We need the front closure of a robot's forearm gearbox. It holds the main bearing's outer ring in place, carries the shaft seal and keeps the oil in.

Take the gearbox's front face as zero. The bearing sits in a 150 mm bore. Its outer ring's front face lies 14 mm deep, and a shim of 0.3 to 0.7 mm, bore 136, goes on it. The inner ring, up to 125 mm across, turns. So does the shaft, 110 mm in diameter, which passes right through. The seal is 110 x 130 x 12. The cast aluminium face is flat out to 90 mm radius and can be drilled and tapped. The turning forearm, 134 mm across there, begins 9 mm in front of it.

The bearing passes tilting moments up to 1000 N m. A mark for the joint's zero must be visible from in front. Dusty surroundings; 200 a year.

All the working surfaces are round and share one axis, so this is a turned part, in 6061-T6, painted outside.

A spigot of 149.9 mm enters the bore by 13.5 mm and presses on the shim, 0.5 mm thick at nominal. Its end is bored to 136 mm, so it touches only the outer ring. An O-ring groove round the spigot keeps the oil in. The seal sits in a 130 mm bore against a 3 mm lip, whose 113 mm opening clears the shaft by 1.5 mm.

The flange is 178 mm across and 6 mm thick, which leaves 3 mm to the forearm. Screw heads would stand in that gap, but they lie on a 164 mm circle, outside the forearm's root. Eight M5 screws share the tilting moment: the worst one sees 4 × 1000 / (8 × 0.164) = 3 kN, about half its preload. A 2 mm drilled dimple in the front face marks zero.

The model, in CadQuery:

```python
"""J4 front cap. z runs forward along the shaft, and the gearbox's front face, the brief's zero, lies at z = 198."""

import cadquery as cq


def zero_mark(level, at):
    """A drilled witness mark. The two marks of a joint meet at its zero, which tells the encoder its turn."""
    size, depth = 2, 2
    return (
        cq.Workplane("XZ", origin=(*at, level))
        .polyline([(0, 0), (size / 2, 0), (size / 2, -depth), (0, -depth - DRILL_POINT * size)])
        .close()
        .revolve(360, (0, 0, 0), (0, 1, 0))
    )


CLEAR = {5: 5.5}
DRILL_POINT = 0.3  # in diameters
CAP_GROOVE = (3.2, 2.65)
WIDE_SLIP = 0.1
SHIM = 0.5
GEARBOX_FRONT = 198
J4_BEARING, J4_BEARING_AT = (100, 150, 20), 164
FRONT_CAP_RING = 191

edge = 0.5
start, end = J4_BEARING_AT + J4_BEARING[2] + SHIM, 204

# The spigot for the bearing's bore, with an O-ring's groove
deep, wide = CAP_GROOVE
spigot = (J4_BEARING[1] - WIDE_SLIP) / 2
groove = (J4_BEARING[1] - deep) / 2
groove_low, groove_high = FRONT_CAP_RING - wide / 2, FRONT_CAP_RING + wide / 2
flange = 178 / 2

outside = [
    (spigot - edge, start),
    (spigot, start + edge),
    (spigot, groove_low - edge),
    (spigot - edge, groove_low),
    (groove, groove_low),
    (groove, groove_high),
    (spigot - edge, groove_high),
    (spigot, groove_high + edge),
    (spigot, GEARBOX_FRONT),
    (flange - edge, GEARBOX_FRONT),
    (flange, GEARBOX_FRONT + edge),
    (flange, end - edge),
    (flange - edge, end),
]
inside = [
    (136 / 2 + edge, start),
    (136 / 2, start + edge),
    (136 / 2, 187),
    (130 / 2 + edge, 187),
    (130 / 2, 187 + edge),
    (130 / 2, 201),
    (113 / 2 + edge, 201),
    (113 / 2, 201 + edge),
    (113 / 2, end - edge),
    (113 / 2 + edge, end),
]

result = (
    cq.Workplane("XZ")
    .polyline(outside + inside[::-1])
    .close()
    .revolve(360, (0, 0, 0), (0, 1, 0))
    .faces(">Z")
    .workplane(origin=(0, 0, end))
    .polarArray(164 / 2, 22.5, 360, 8)
    .hole(CLEAR[5])
    .cut(zero_mark(end, (0, -72)))
)
```
